Below the knee, a walking exoskeleton holds the wearer's leg in an open cuff. This part is the cuff's load-bearing member.

It mounts on a flat pad, 36 mm round the leg by 50 mm along it, at the leg's side. The pad takes four M5 screws, at ±11 mm round and ±16 mm along from its centre. From there it reaches round the shin, whose front has a radius of about 34 mm behind 8 mm of foam. A 50 mm webbing strap, 1.5 mm thick, closes the open side and needs a hold at each end. An outer cover is fixed by four M3 screws, 33 mm above and below the middle, 16° round from the pad on the short side and 102° on the long side.

The shin pushes with up to 720 N at every step, parallel to the pad's face and 46 mm out from it. Sweat is certain. We need 120 a year.

Fatigue sets the thickness, since the 720 N comes back at every step. With a lever of 44 mm to the band's middle it bends the band with 32 N m where the pad's screws cross it. An 80 mm band less two 5.5 mm holes has a section modulus of 184 mm³ at 4 mm thickness, so the stress is 172 MPa, and the edges of the holes want a cyclic test. At 3 mm it would be about 310 MPa, more than anodised 7075 bears for long.

The band is laser cut flat and rolled to 42 mm inside, which leaves 34 mm within the foam. One wing sweeps 125° round the shin; the other turns only 25°, so the leg can enter from the open side.

Each end steps in to a 66 mm high eye with an 8 × 54 mm slot. The strap runs round the 6 mm bar beyond it. The cover's M3 threads are tapped straight into the band, so no nuts lie against the foam.

The model, in OpenSCAD:

```openscad
// Shank band.

$fn = 96;

CLEAR_5 = 5.5;
BRACKET_SCREWS = [16, 11];

// roll radius, band, wings and housing in degrees
// the shin leans on the long wing at every step, while the ankle lies on its stop
radius = 46;
thick = 4;
short = 25;
long = 125;
housed = 112;

BAND_H = 80;
BAND_FLAT = 36;
TAB = 22;
WIDE_WEB = 50;
BAR = 6;
SLOT_W = 8;
EYE_TAB = [19, 66];  // each end of a band steps in to an eye for the strap: its length and height
EYE_CORNER = 5;
HOUSING_SCREW_Y = 33;
HOUSING_SCREW_D = 3;
eps = 0.1;

// A point of the band's profile: side -1 is the short wing, 1 the long one.
function wing_point(side, angle, along, inset) = [
    side * (BAND_FLAT / 2 + (radius - inset) * sin(angle) + along * cos(angle)),
    radius - (radius - inset) * cos(angle) + along * sin(angle)
];

function band_line(inset) = [
    wing_point(-1, short, TAB, inset),
    for (a = [short:-1:0]) wing_point(-1, a, 0, inset),
    for (a = [0:1:long]) wing_point(1, a, 0, inset),
    wing_point(1, long, TAB, inset)
];

function reversed(points) = [for (i = [len(points) - 1:-1:0]) points[i]];

module strip() {
    rotate([90, 0, 0])
        linear_extrude(BAND_H, center = true)
            polygon(concat(band_line(0), reversed(band_line(thick))));
}

// Places children on a wing's outer face, with z toward the roll's centre.
module on_wing(side, angle) {
    translate([side * BAND_FLAT / 2, 0, radius])
        rotate([0, -side * angle, 0])
            translate([0, 0, -radius])
                children();
}

// Each end of a band, with x along it toward the middle.
module band_ends() {
    on_wing(-1, short)
        translate([-TAB, 0, 0])
            children();
    on_wing(1, long)
        translate([TAB, 0, 0])
            rotate([0, 0, 180])
                children();
}

// The eye, flaring past the band's edges.
module eye() {
    x = EYE_TAB[0] - 7;
    y = EYE_TAB[1] / 2;
    flare = 3 * [9, BAND_H / 2 + 1 - y];
    offset(r = -EYE_CORNER) offset(delta = EYE_CORNER)
        offset(r = EYE_CORNER) offset(delta = -EYE_CORNER)
            polygon([
                [0, -y], [x, -y], [x + flare[0], -y - flare[1]],
                [x + flare[0], y + flare[1]], [x, y], [0, y]
            ]);
}

// What is cut from a band's end round its eye.
module eye_offcut() {
    difference() {
        translate([-1, -BAND_H / 2 - 1])
            square([EYE_TAB[0] + 3, BAND_H + 2]);
        eye();
    }
}

module band_slot() {
    translate([BAR + SLOT_W / 2, 0])
        offset(r = 2)
            square([SLOT_W - 4, WIDE_WEB], center = true);
}

module housing_screws() {
    for (y = [-HOUSING_SCREW_Y, HOUSING_SCREW_Y]) {
        on_wing(-1, 0.65 * short)
            translate([0, y, -eps])
                cylinder(d = HOUSING_SCREW_D, h = thick + 1);
        on_wing(1, housed - 480 / radius)
            translate([0, y, -eps])
                cylinder(d = HOUSING_SCREW_D, h = thick + 1);
    }
}

module bracket_holes() {
    for (x = [-1, 1] * BRACKET_SCREWS[1], y = [-1, 1] * BRACKET_SCREWS[0])
        translate([x, y, -eps])
            cylinder(d = CLEAR_5, h = thick + 2 * eps);
}

difference() {
    strip();
    band_ends()
        linear_extrude(2 * (thick + 1), center = true) {
            eye_offcut();
            band_slot();
        }
    housing_screws();
    bracket_holes();
}
```
